Each end of a tie rod needs a piece that joins its tube to a bought rod end. The tube is 25 mm outside and 19 mm inside, and it starts 105 mm from the pin.

The rod end is an SI20 with a female M20 × 1.5 thread. Its face is 77 mm from the pin, and its threaded hole is 34 mm deep. A 10 mm jam nut locks it. A fitter must be able to trim the rod's length a little, so that the gripper hangs plumb.

The rod carries up to 2 kN of compression, indoors. The order is for 40 a year, two for each machine.

This is a stud with a thread at one end and a weld spigot at the other, turned from S235 bar. The load is small: behind the thread, the relief groove leaves 17.6 mm of core, and 2 kN makes 8 MPa there.

The threaded part is 46 mm long. Of that, 28 mm sits in the rod end, 10 mm is for the jam nut, and 4 mm of thread is left for trimming before the relief. Half a turn of the rod end changes the length by 0.75 mm.

A 10 mm collar of the tube's own diameter butts against its end and takes the push, so the weld only has to hold the two together. The spigot is 25 mm long and 18.7 across. It slides into the bore with 0.3 mm of play and keeps the stud straight while it is welded. The stud is plated with the tube.

CAD program (CadQuery, mm):

```python
"""Tie stud. Its threaded end lies on z = 0, 49 mm from the rod end's pin, and its spigot points to +z."""

import cadquery as cq

RELIEF_W = 4
TIE_D = 25
TIE_WALL = 3
STUD_THREAD = 46
STUD_COLLAR = 10
STUD_SPIGOT = 25


def relief(nut, z):
    """The groove in which the stud's thread ends."""
    r, root = nut[0] / 2 + 1, nut[0] / 2 - 0.8 * nut[1]
    return cq.Workplane("XY", origin=(0, 0, z)).circle(r).circle(root).extrude(RELIEF_W)


TIE_THREAD = (20, 1.5)

thread = cq.Workplane("XY").circle(TIE_THREAD[0] / 2).extrude(STUD_THREAD).faces("<Z").edges().chamfer(1)
collar = (
    cq.Workplane("XY", origin=(0, 0, STUD_THREAD))
    .circle(TIE_D / 2)
    .extrude(STUD_COLLAR)
    .faces("|Z")
    .edges()
    .chamfer(1)
)
spigot = (
    cq.Workplane("XY", origin=(0, 0, STUD_THREAD + STUD_COLLAR))
    .circle((TIE_D - 2 * TIE_WALL - 0.3) / 2)
    .extrude(STUD_SPIGOT)
    .faces(">Z")
    .edges()
    .chamfer(1)
)

result = thread.cut(relief(TIE_THREAD, STUD_THREAD - RELIEF_W)).union(collar).union(spigot)
```
